This pinion takes the drive off the motor of a micro servo. Heights are in mm from its underside, along the motor's axis.
- Shaft: 0.8 steel, entering from below and ending at 1.9. From 0 to 0.8 it has a straight knurl, 0.9 over eight teeth; above that it is plain.
- The motor's nose ends 0.15 below the underside.
- It drives an acetal wheel: 31 teeth, module 0.2, pressure angle 25°, profile shift -0.4, 6.5 over the tips, on a parallel axis 4.0 away. The wheel lies between 0.95 and 1.6 and is lowered into mesh from above.
- Load: 0.8 mN m at stall; 18,500 rpm running free.
- It must not slip or split on the shaft.
- 200,000 a year.

Module 0.2 and a centre distance of 4.0 leave nine teeth for the pinion. Their roots lie at a radius of only 0.71, so just 0.32 of plastic stands between root and bore. A knurl pressed in there could split it.

I therefore separate grip from teeth. A plain hub, 2.8 across and 0.8 high, takes the knurl with 1 mm of wall round it, and it passes 0.15 under the wheel. Above it the bore is only 0.02 tight on the plain shaft. A cap of 0.4 closes the top, so the shaft's end sets the height when the pinion is pressed on.

The teeth run on to 2.3, past the wheel, and their free ends are chamfered to help the wheel into mesh. Tooth force is only about 1 N, so strength does not decide the material. I mould it in nylon, which wears well against acetal.

CAD program (build123d, mm):

```python
"""Motor pinion. The knurl bites only in the thick hub. The shaft's plain end is a light press under the teeth, and stops on the cap."""

from collections import namedtuple
from math import acos, cos, degrees, hypot, pi, radians, sin, tan
from build123d import *

TIGHT = 0.02
ENTRY, FUNNEL_H = 0.3, 0.2  # lead-in at the bore's mouth: ENTRY wider a side, FUNNEL_H deep
Stage = namedtuple("Stage", "module pinion wheel centres heading shift pinion_d wheel_d")  # heading: from pinion to wheel; shift: the pinion's; d: over the tips
STAGES = [
    Stage(0.2, 9, 31, 4, 180, 0.4, 2.3, 6.5),
    Stage(0.2, 10, 40, 5, 180, 0.35, 2.5, 8.3),
    Stage(0.25, 11, 31, 5.2, 180, 0.1, 3.3, 8.05),
    Stage(0.35, 9, 21, 5.2, 0, 0.05, 3.9, 7.8),
    Stage(0.4, 8, 18, 5.2, 180, 0.15, 4.1, 7.8),
]
PRESSURE_ANGLE, BACKLASH, ROOT_GAP = 25, 0.04, 0.2  # gap and shift are in modules
PINION_H = 2.3
PINION_CAP = 0.4
PINION_HUB_D = 2.8
PINION_HUB_H = 0.8
MOTOR_SHAFT_D = 0.8
PINION_BORE = MOTOR_SHAFT_D - TIGHT
UP = (Align.CENTER, Align.CENTER, Align.MIN)


def polar(r, angle):
    return r * cos(radians(angle)), r * sin(radians(angle))


def involute(angle):
    return tan(angle) - angle


def flank_foot(base_r, root_r, gap_half):
    """The radius at which one full round through the root meets both flanks of a gap without a corner; the base circle at the least."""
    angles = (radians(k / 20) for k in range(1200))
    angle = next(a for a in angles if base_r * (1 / cos(a) - involute(a) - gap_half) >= root_r)
    return base_r * hypot(1, max(angle - gap_half, 0))


def teeth_outline(stage, teeth, shift, tip_d, mate_d, first, z):
    """Involute teeth with round roots at level z; the first tooth points at the angle first."""
    alpha, pitch_r, gap = radians(PRESSURE_ANGLE), stage.module * teeth / 2, ROOT_GAP * stage.module
    base_r, tip_r, root_r = pitch_r * cos(alpha), tip_d / 2, stage.centres - mate_d / 2 - gap
    thickness = stage.module * (pi / 2 + 2 * shift * tan(alpha)) - BACKLASH / 2
    base_half = thickness / (2 * pitch_r) + involute(alpha)
    foot_r = flank_foot(base_r, root_r, pi / teeth - base_half)
    radii = [foot_r + (tip_r - foot_r) * k for k in (0, 0.4, 1)]
    half = [degrees(base_half - involute(acos(base_r / r))) for r in radii]
    step = 360 / teeth
    with BuildSketch(Plane.XY.offset(z)) as outline:
        with BuildLine():
            for k in range(teeth):
                at = first + k * step
                rising = [polar(r, at - h) for r, h in zip(radii, half)]
                falling = [polar(r, at + h) for r, h in zip(radii, half)]
                ThreePointArc(*rising)
                ThreePointArc(rising[-1], polar(tip_r, at), falling[-1])
                ThreePointArc(*falling)
                ThreePointArc(falling[0], polar(root_r, at + step / 2), polar(foot_r, at + step - half[0]))
        make_face()
    return outline.sketch


def pinion_outline(stage, z):
    """A tooth lies on the line of centres."""
    return teeth_outline(stage, stage.pinion, stage.shift, stage.pinion_d, stage.wheel_d, stage.heading, z)


def funnel(bore_d, x, z, way, width=ENTRY):
    """The lead-in of a bore whose mouth lies at z and which runs up (way 1) or down (way -1) from there."""
    with BuildPart() as cone:
        with Locations(Plane((x, 0, z), z_dir=(0, 0, way))):
            Cone(bore_d / 2 + width, bore_d / 2, FUNNEL_H, align=UP)
    return cone.part


def pinion_teeth(stage, z, height, way=1):
    """Teeth that rise (way 1) or hang (way -1) from z, their free ends chamfered to slide into mesh."""
    end_r = stage.pinion_d / 2 - stage.module
    with BuildPart() as teeth:
        extrude(pinion_outline(stage, z), height, dir=(0, 0, way))
        with Locations(Plane((0, 0, z), z_dir=(0, 0, way))):
            Cone(end_r + 2 * height, end_r, height, align=UP, mode=Mode.INTERSECT)
    return teeth.part


with BuildPart() as pinion:
    Cylinder(PINION_HUB_D / 2, PINION_HUB_H, align=UP)
    add(pinion_teeth(STAGES[0], PINION_HUB_H, PINION_H - PINION_HUB_H))
    Cylinder(PINION_BORE / 2, PINION_H - PINION_CAP, align=UP, mode=Mode.SUBTRACT)
    add(funnel(PINION_BORE, 0, 0, 1), mode=Mode.SUBTRACT)

result = pinion.part
```
